On a printer's deck, the thin lead of a limit switch has to be kept down, away from a moving belt.

- Datum: hole A in the deck's top face. Hole B is 21 mm behind it. Both are 3.4 mm clear holes through the 8 mm deck.
- An M3 screw can come up through B. A is free for location.
- The lead has two 1 mm cores. It crosses from left to right, 10 mm behind A, lying on the deck.
- The belt's lower edge passes 16 mm above the deck.
- A cover screw behind B leaves room up to 8 mm behind B's axis.
- The lead must be laid in from the side of the deck, without threading its plug through.
- Light tugs only; air up to 60 °C.

We need 200 each year.

With only a light lead to hold, a sintered PA12 block is enough, and powder printing forms its peg and channel without supports.

The block is 8 mm wide, 29 mm long and 13 mm high, which leaves 3 mm under the belt. A 6 mm channel crosses its underside, open at the bottom. The clip is set down over the lead, so no plug has to pass through. The channel is 4 mm high above the deck and leaves the two cores loose.

At B, a 4 mm hole, 6 mm deep, takes a brass M3 insert from below. The screw then pulls the insert toward the deck, with 2 mm of nylon on each side.

At A, a 3 mm peg, 3 mm long, enters the deck and stops the clip turning. The upper front edge is rounded to 9 mm.

The part in CadQuery (millimetres):

```python
"""Cable clip. The deck's top face is z = 0, y runs to the rear, and hole A lies at x = 0, y = 157."""

import cadquery as cq

INSERT_D = 4
INSERT_HOLE = 6
CLIP_W = 8
CLIP_Y = (154, 183)
CLIP_H = 13
CLIP_PEG_Y = 157
CLIP_SCREW_Y = 178
CLIP_WAY_Y = 167

clip = (
    cq.Workplane("XY", origin=(0, CLIP_Y[0], 0))
    .box(CLIP_W, CLIP_Y[1] - CLIP_Y[0], CLIP_H, centered=(True, False, False))
    .edges(">Z and <Y")
    .fillet(9)
)

cable_way = cq.Workplane("YZ").moveTo(CLIP_WAY_Y, 1).circle(6 / 2).extrude(CLIP_W / 2, both=True)
insert_hole = cq.Workplane("XY").moveTo(0, CLIP_SCREW_Y).circle(INSERT_D / 2).extrude(INSERT_HOLE)
peg = cq.Workplane("XY").moveTo(0, CLIP_PEG_Y).circle(3 / 2).extrude(-3)

result = clip.cut(cable_way).cut(insert_hole).union(peg)
```
